Background: in a phone clamp, one jaw moves and the other stays. This part carries the one that stays, with a front stop for the phone.

Datum: midway between two linear guide blocks, on their top faces; x toward the fixed end, y to the rear.
- Blocks: 27 mm wide, centred at y ±32, each with four M3 threads on a 20 mm square.
- Jaw: seats 7 mm above the datum. M3 screws at x 26, y -20 and 34; 3 mm dowels at x 26, y -37 and 43.
- Front stop, same height: M3 screws at x 1, y -34 and -46; dowels at x -9 and 11, y -34.
- An upright end plate has its face at x 30. Two M3 screws come through it at y ±10, 3.5 mm above the datum, and reach 7.5 mm in.
- The moving side needs everything beyond x -25.
- Clamping pushes the jaw toward the end plate with up to 940 N.
- Jaw and stop are changed for other phones. 60 a year.

Jaw and stop may come off for a new phone, so their M3 threads are used again and again. That speaks for steel: C45, milled and nickel-plated.

The plate is 46 x 100 x 10 mm. A recess 3 mm deep and 91.5 mm wide drops it over the two blocks, which measure 91 mm across. It leaves 7 mm of plate, the height the jaw asks for, and a lip down each side.

Eight M3 screws hold it to the blocks. Their heads are sunk 4 mm, with 3 mm of steel under them, so that jaw and stop lie flat above.

The end face butts on the end plate. The 940 N passes there as pressure, about 1.3 MPa over 7 mm of height; the two M3 threads, 9 mm deep, only keep the faces together. They sit at mid-height of the 7 mm.

Most holes are made from above, the recess from below, and the end threads in a jig.

CAD program (CadQuery, mm):

```python
"""Fixed carriage. z = 0 is the underside of the lips, 3 mm below the brief's datum; x and y are the brief's."""

import cadquery as cq


def both(size):
    return (-size, size)


def grid(xs, ys):
    return [(x, y) for x in xs for y in ys]


def shifted(points, dx, dy=0):
    return [(x + dx, y + dy) for x, y in points]


PITCH = {3: 0.5, 4: 0.7, 5: 0.8, 6: 1.0, 8: 1.25, 12: 1.75}
CLEARANCE = {3: 3.4, 4: 4.5, 5: 5.5, 6: 6.6, 8: 9}
COUNTERBORE = {3: 6, 4: 7.5, 5: 9.5, 6: 11, 8: 14}
PILOT_PITCHES = 2.5  # a blind tapped hole is drilled so much deeper
RISER_W = 100
BED_END_TAP = 9
GUIDE_Y = 32
BLOCK_W = 27
BLOCK_HOLES = grid(both(10), both(10))
BLOCK_SCREWS = [p for y in both(GUIDE_Y) for p in shifted(BLOCK_HOLES, 0, y)]
CARRIAGE_T, RECESS_H, RECESS_W, BLOCK_SINK = 10, 3, 2 * GUIDE_Y + BLOCK_W + 0.5, 4
FIXED_ENDS = (-16, 30)
FIXED_L = FIXED_ENDS[1] - FIXED_ENDS[0]
ANCHOR_SCREWS = grid(both(10), [(CARRIAGE_T + RECESS_H) / 2])
FIXED_WALL = 8
FIXED_JAW_X = FIXED_ENDS[1] - FIXED_WALL / 2
JAW_SCREWS, JAW_DOWELS, JAW_DOWEL_D = grid([0], (-20, 34)), grid([0], (-37, 43)), 3
STOP_L = 34
STOP_X, STOP_Y = FIXED_ENDS[0] + STOP_L / 2, -RISER_W / 2
STOP_SCREWS, STOP_DOWELS = [(0, 16), (0, 4)], grid(both(10), [16])

end = cq.Workplane("XY", origin=(FIXED_ENDS[0], 0, 0))
recess = end.box(FIXED_L, RECESS_W, RECESS_H, centered=(False, True, False), combine=False)

part = (
    end.box(FIXED_L, RISER_W, CARRIAGE_T, centered=(False, True, False), combine=False)
    .cut(recess)
    .copyWorkplane(cq.Workplane("XY", origin=(0, 0, CARRIAGE_T)))
    .pushPoints(BLOCK_SCREWS)
    .cboreHole(CLEARANCE[3], COUNTERBORE[3], BLOCK_SINK)
    .pushPoints(shifted(JAW_SCREWS, FIXED_JAW_X))
    .hole(3)
    .pushPoints(shifted(JAW_DOWELS, FIXED_JAW_X))
    .hole(JAW_DOWEL_D)
    .pushPoints(shifted(STOP_SCREWS, STOP_X, STOP_Y))
    .hole(3)
    .pushPoints(shifted(STOP_DOWELS, STOP_X, STOP_Y))
    .hole(JAW_DOWEL_D)
    .copyWorkplane(cq.Workplane("YZ", origin=(FIXED_ENDS[1], 0, 0)))
    .pushPoints(ANCHOR_SCREWS)
    .hole(3, BED_END_TAP)
    .pushPoints(ANCHOR_SCREWS)
    .hole(3 - PITCH[3], BED_END_TAP + PILOT_PITCHES * PITCH[3])
)

result = part
```
